A built-up elevon on a model aircraft ends in two thin skins that converge. The gap between them is 3.7 mm at 74 mm behind the hinge line, where the ribs end, and 1.5 mm at 86.5 mm, where the skins stop. The part closes this gap and adds at least 50 cm² of control surface behind the skins. The elevon is 402 mm long, and its ends are cut along the line of flight, 5.5° off square to the hinge. To keep the corners out of harm's way in a car, it may reach 95 mm behind the hinge at the ends and 115 mm in the middle. It sees sun, grass and a thumb's push of 5 N. Four are made each year.

A single flat plate can be both the glue land and the trailing edge. I take 1.5 mm plywood, which matches the gap where the skins end, cut by laser and painted against damp grass. Ahead of there the skins part from the plate, by (3.7 - 1.5) / 2 = 1.1 mm a side at its front, so it is bedded in thickened epoxy that fills both wedges.

The plate starts at the rib ends, 74 mm behind the hinge. It reaches 90 mm at the ends and bows out to 106 mm over the middle 150 mm. That puts the added surface where it is least likely to be knocked and gives about 58 cm² behind the skins. The bow's two bends are rounded to 300 mm, and the outer corners to 3 mm so that they do not snag.

In the middle 19.5 mm stands free. A push of 5 N at the edge, spread over 40 mm, gives 98 N mm / 15 mm³ = 6.5 MPa. Both ends are cut at the 5.5° skew.

CAD program (build123d, mm):

```python
"""Elevon edge."""

import math
from build123d import *

THIN_PLY = 1.5
GLUE = 0.1  # here only the tolerance for finding the outer corners
ROOT_X = 195
JOINT_X = 1200
ROOT_CHORD = 315
TIP_CHORD = 210
SWEEP = 8
HINGE_SWEEP = math.degrees(math.atan((ROOT_CHORD - TIP_CHORD - SWEEP) / (JOINT_X - ROOT_X)))
ELEVON_SPAN = 402
EDGE_FRONT, EDGE_CHORDS, EDGE_MIDDLE = 74, (106, 90), 150  # bowed trailing edge: chord in the middle and at the ends, length of the middle


def sheet(sketch, thickness):
    with BuildPart() as piece:
        extrude(sketch.sketch, amount=thickness / 2, both=True)
    return piece.part


ELEVON_SKEW = math.tan(math.radians(HINGE_SWEEP))

skewed = lambda x, aft: (x - aft * ELEVON_SKEW, -aft)
half = [(ELEVON_SPAN / 2, EDGE_FRONT), (ELEVON_SPAN / 2, EDGE_CHORDS[1]), (EDGE_MIDDLE / 2, EDGE_CHORDS[0])]
with BuildSketch() as edge:
    Polygon(*[skewed(x, aft) for x, aft in half + [(-x, aft) for x, aft in half[::-1]]], align=None)
    fillet(edge.vertices().group_by(Axis.Y)[0], 300)
    fillet(edge.vertices().filter_by(lambda v: abs(v.Y + EDGE_CHORDS[1]) < GLUE), 3)

result = sheet(edge, THIN_PLY)
```
